A drone's battery slides in from the tail along a flat plate. We need something at its front end that cushions it and keeps it away from live solder joints.

Datum: the middle of the pack's front face, at the plate's surface, x forward. The pack is 45 mm wide, 30 mm high and weighs 0.4 kg. Its underside lies 1.5 mm above the plate. Two round posts, 5 mm across, rise from the plate at x = 7, 15.5 mm to either side. A controller case begins at x = 17. On the right, 2.5 mm leads are soldered to the plate at x = 1 and x = -7, centred 30 mm from the middle.

The pack is a soft pouch and may push forward at 5 g. It is strapped down separately. 3,000 a year.

A soft pack needs a soft stop, so this is a foam fork, die-cut from self-adhesive sheet. One cut makes the whole outline, and the part sticks to the plate.

The bar across the pack's nose is 14 mm long and ends 3 mm short of the controller case. Its two 5 mm holes slip over the posts, which locate the fork and take the push: 0.4 x 9.81 x 5 = 20 N. Between pack and posts there are 4.5 mm of foam.

Two cheeks run 14 mm back along the pack's sides. They are 5 mm thick, so the pack can't wander onto the joints, and their outer faces stay about 1 mm clear of the leads where these are soldered. Over the last 5 mm the mouth widens by 2.5 mm on each side, which guides the pack in. The foam is 10 mm high and so covers the lowest 8.5 mm of the pack.

CAD program (FreeCAD, mm):

```python
"""Battery buffer. z = 0 is the plate's surface; the pack's front face lies at x = -12, so each x here is the brief's less 12."""

import math

import FreeCAD as App
import Part
from FreeCAD import Vector

MIDDLE_SPACERS = [(-5, -15.5), (-5, 15.5)]
SPACER_D = 5
BATTERY, BATTERY_X = (140, 45, 30), -82
NOSE_END = BATTERY_X + BATTERY[0] / 2
BUFFER_L, BUFFER_H, CHEEK_L, CHEEK_W = 14, 10, 14, 5  # foam fork round the pack's nose


def rounded(corners):
    """A polygon through corners (x, y, radius)."""
    points = [Vector(x, y, 0) for x, y, _ in corners]
    arcs = []
    for i, (x, y, r) in enumerate(corners):
        p = points[i]
        u = (points[i - 1] - p).normalize()
        v = (points[(i + 1) % len(points)] - p).normalize()
        half_angle = u.getAngle(v) / 2
        setback = r / math.tan(half_angle)
        middle = p + (u + v).normalize() * (r / math.sin(half_angle) - r)
        arcs.append((p + u * setback, middle, p + v * setback))
    edges = []
    for i, (start, middle, end) in enumerate(arcs):
        edges.append(Part.Arc(start, middle, end).toShape())
        edges.append(Part.LineSegment(end, arcs[(i + 1) % len(arcs)][0]).toShape())
    return Part.Face(Part.Wire(edges))


def other_side(corners):
    return [(x, -y, r) for x, y, r in reversed(corners)]


def buffer_corners():
    """The bar cushions the pack's nose against the middle spacers; the cheeks, flared at their ends, keep it off the solder joints."""
    side, end = BATTERY[1] / 2, NOSE_END - CHEEK_L
    half = [(NOSE_END + BUFFER_L, side + CHEEK_W, 2), (end, side + CHEEK_W, 1), (end, side + CHEEK_W / 2, 1), (end + CHEEK_W, side, 2), (NOSE_END, side, 2)]
    return half + other_side(half)


buffer = rounded(buffer_corners()).extrude(Vector(0, 0, BUFFER_H))
for x, y in MIDDLE_SPACERS:
    buffer = buffer.cut(Part.makeCylinder(SPACER_D / 2, BUFFER_H, Vector(x, y, 0)))

result = buffer
Part.show(result)
```
